A coil spring presses a vehicle's drive wheel to the floor. This part holds the spring's upper end on the frame's side web, and stops the plastic wheel arch from being pushed in.

Sizes run outward from the web's outer face, lengthwise from the axle, and up from the floor:

- Web: M6 threads 22 mm before and behind the axle, 176 mm up. The web ends at 192 mm.
- Spring: its axis is 22 mm out. Its guide, 20 mm in diameter, seats at 208 mm and is held by an M5 screw from below.
- Push: 185 N at rest, 265 N with the wheel fully up.
- Arch: the back of its crown is 76 mm out at that height. The rim round the crown reaches further back, to 73.4 mm out; its underside is 214 mm up over the axle, and 210 mm up at 32 mm before and behind it. Stop the arch within 5 mm of give.
- Room: up to 220 mm high.
- 3,000 a year.

An angle does both jobs: one leg lies on the web, the other reaches out over the spring and on to the arch. I bend it from 5 mm S235, 64 mm wide, which takes both web screws at 44 mm pitch.

The seat leg ends 72 mm from the web, so the arch's rim meets its upper corners after about 1.4 mm; the back of the crown is about 4 mm away. The spring's 265 N acts 22 mm out: at most 265 × 22 / (64 × 5² / 6) = 22 MPa. Strength would allow thinner sheet, but the guide's M5 screw threads straight into the leg, and 5 mm gives it six turns without a nut on top.

The other leg reaches down to 166 mm, past the web's threads, and has two 6.6 mm clearance holes. The whole part is one laser-cut blank with one bend.

CAD program (build123d, mm):

```python
"""Spring bracket. Seats the spring; its tip backs the crown of the wheel arch.

x runs from the tip in to the web, whose outer face is at x = 72; y = 0 is over the axle; z = 0 is the spring guide's seat, 208 above the floor.
"""

from build123d import *

CLEAR = {3: 3.4, 4: 4.5, 5: 5.5, 6: 6.6, 8: 9}
FORK_GAP = 44
ROCKER_TOP = 158
SPRING_L = 44
GUIDE_FLANGE = 3
SPRING_TOP = ROCKER_TOP + SPRING_L + 2 * GUIDE_FLANGE
SPRING_SCREW_Y, SPRING_SCREW_Z, SPRING_REACH = 22, 176, 50
UP = (0, 0, 1)
RIGHT = (1, 0, 0)
SIDES = (1, -1)
UNDER = (Align.CENTER, Align.CENTER, Align.MAX)
CUT = Mode.SUBTRACT


def at(x, y, z, way=UP):
    """A place whose z points along way; if that is level, its y points up."""
    return Plane((x, y, z), RIGHT if abs(way[2]) == 1 else Vector(UP).cross(Vector(way)), way).location


def disc(diameter, z0, z1, points=((0, 0),), mode=Mode.ADD):
    with Locations(*[(x, y, (z0 + z1) / 2) for x, y in points]):
        Cylinder(diameter / 2, abs(z1 - z0), mode=mode)


def drilled(places, diameter, depth):
    with Locations(*places):
        Cylinder(diameter / 2, depth, align=UNDER, mode=CUT)


def bent(course, thickness, width):
    """A strip that starts along x on z = 0; its course is flats and (angle, inner radius) bends, positive upward."""
    with BuildPart() as strip:
        place = Location()
        for leg in course:
            section = place * Plane.YZ.location * Pos(0, thickness / 2) * Face.make_rect(width, thickness)
            if isinstance(leg, tuple):
                angle, radius = leg
                height = radius + thickness if angle > 0 else -radius
                revolve(section, Axis((0, 0, height), (0, -angle, 0)).located(place), abs(angle))
                place = place * Pos(0, 0, height) * Rot(0, -angle, 0) * Pos(0, 0, -height)
            else:
                extrude(section, leg)
                place = place * Pos(leg, 0, 0)
    return strip.part


SPRING_BRACKET_T, SPRING_BRACKET_W = 5, 64
SPRING_COURSE = [FORK_GAP / 2 + SPRING_REACH - 2 * SPRING_BRACKET_T, (-90, SPRING_BRACKET_T), SPRING_TOP - SPRING_SCREW_Z + 5]

with BuildPart() as part:
    add(bent(SPRING_COURSE, SPRING_BRACKET_T, SPRING_BRACKET_W))
    disc(5, 0, SPRING_BRACKET_T, [(SPRING_REACH, 0)], CUT)
    drilled([at(SPRING_REACH + FORK_GAP / 2, s * SPRING_SCREW_Y, SPRING_SCREW_Z - SPRING_TOP, RIGHT) for s in SIDES], CLEAR[6], SPRING_BRACKET_T)

result = part.part
```
